- Needed: 5,000 a year, each giving a solar toy insect its two feelers. They are for looks only, and children will bend them and want to bend them back.
- Datum: middle of the lower front edge of the toy's board; x to the right, y to the tail, z up.
- Fixing: flat board underside, free from x = -3.5 to 3.5 and back to y = 14.
- In front of the edge stand two eye discs of 12 mm, centred at x = ±6.5, z = 1.5. The feelers come up between them.
- Above the board: 1.6 mm of board and cover at the edge, 2.5 mm from y = 3 back.
- Four solar strips in series, 5 mm wide and 41 mm long, lie behind y = 12.5. They give 40 mA, and the motor needs 35 mA, so shadows count.
- Room: x from -20 to 54, y up to 60, z up to 70.
- Shaken at 8,000 a minute, 5 to 60 °C.

Shadow sets the thickness. In a series string the darkest strip limits the current, and a 0.3 mm wire lying along a 5 mm strip takes 6%. The ring at a tip, 4.2 mm more wire, takes another 0.6%. That leaves 37.4 mA against the 35 needed. Copper suits the handling, since it stays where a child bends it. Red enamel makes so thin a wire visible.

Both feelers are one wire, about 208 mm long, so a single fixing holds them. Its middle is folded into a loop that lies flat under the board. The loop is 4.2 mm wide at y = 6, which gives glue something to lock into, and a pull can't draw it out straight. Toward the edge the two strands close up to 0.7 mm overall and pass through the 1 mm gap between the eyes. They turn up about 1.8 mm in front of the board, clear of its edge.

The arms then sweep back over the body in wide curves, the left one to a height of 61 mm and the right one to about 55 mm, inside the room given.

A plain cut end, 0.3 mm across, can prick a finger or hurt an eye when a child bends over the toy. So each tip is turned a full circle into a closed ring 2 mm across, which hangs under its arm. The cut end is tucked inside the ring, against the wire.

The model, in CadQuery:

```python
"""Antenna."""

import math
import cadquery as cq

BOND_LINE = 0.05  # glue or solder between a wire or a strip and the board
ANTENNA_D = 0.3
ANTENNA_Z = -ANTENNA_D / 2 - BOND_LINE
FOLD = [(0.2, -2.4, ANTENNA_Z, 0.8), (0.2, 1, ANTENNA_Z, 3), (2.6, 7.5, ANTENNA_Z, 1.5)]  # half of the loop under the board
LEFT_ARM = [(0.1, 2, 6.5, 6), (-6, 6, 12, 20), (-12, 12, 25.5, 45), (-13, 19.5, 41, 40), (-8, 32.5, 56, 14), (8, 30.5, 61, 0)]
RIGHT_ARM = [(0.4, 0, 4, 3), (1.4, 0.5, 6.5, 3), (3.5, 15.5, 24.5, 55), (15, 29, 43, 55), (25.5, 38.5, 52, 12), (37.5, 35.5, 56, 25), (46.5, 34.5, 55, 0)]
ANTENNA_PATH = LEFT_ARM[::-1] + [(-x, y, z, r) for x, y, z, r in FOLD] + FOLD[::-1] + RIGHT_ARM
TIP_RING = [(0, 0, 0.8), (0, 1.7, 0.8), (-1.7, 1.7, 0.8), (-1.7, 0.35, 0.5), (-1, 0.35, 0)]  # corners from an arm's tip: ahead, down, bend radius


def wire_path(corners):
    """Straights and arcs through the corners (x, y, z, bend radius) of a bent wire."""
    points = [cq.Vector(*corner[:3]) for corner in corners]
    edges = []
    start = points[0]
    for before, point, after, corner in zip(points, points[1:], points[2:], corners[1:]):
        way_in, way_out = (point - before).normalized(), (after - point).normalized()
        setback = corner[3] * math.tan(way_in.getAngle(way_out) / 2)
        bend_start = point - way_in * setback
        edges.append(cq.Edge.makeLine(start, bend_start))
        start = point + way_out * setback
        edges.append(cq.Edge.makeTangentArc(bend_start, way_in, start))
    edges.append(cq.Edge.makeLine(start, points[-1]))
    return cq.Wire.assembleEdges(edges)


def tip_ring(arm):
    """Corners of the closed ring at an arm's tip. It hangs under the arm, and the cut end lies inside it, along the wire."""
    tip = cq.Vector(*arm[-1][:3])
    ahead = (tip - cq.Vector(*arm[-2][:3])).normalized()
    down = ahead.cross(ahead.cross(cq.Vector(0, 0, 1))).normalized()
    return [(*(tip + ahead * x + down * y).toTuple(), r) for x, y, r in TIP_RING]


corners = tip_ring(LEFT_ARM)[::-1] + ANTENNA_PATH[1:-1] + tip_ring(RIGHT_ARM)  # a ring in place of each plain tip
d = ANTENNA_D

path = wire_path(corners)
start = cq.Vector(*corners[0][:3])
direction = cq.Vector(*corners[1][:3]) - start

result = (
    cq.Workplane(cq.Plane(origin=start, normal=direction))
    .circle(d / 2)
    .sweep(cq.Workplane(obj=path), transition="transformed")
)
```
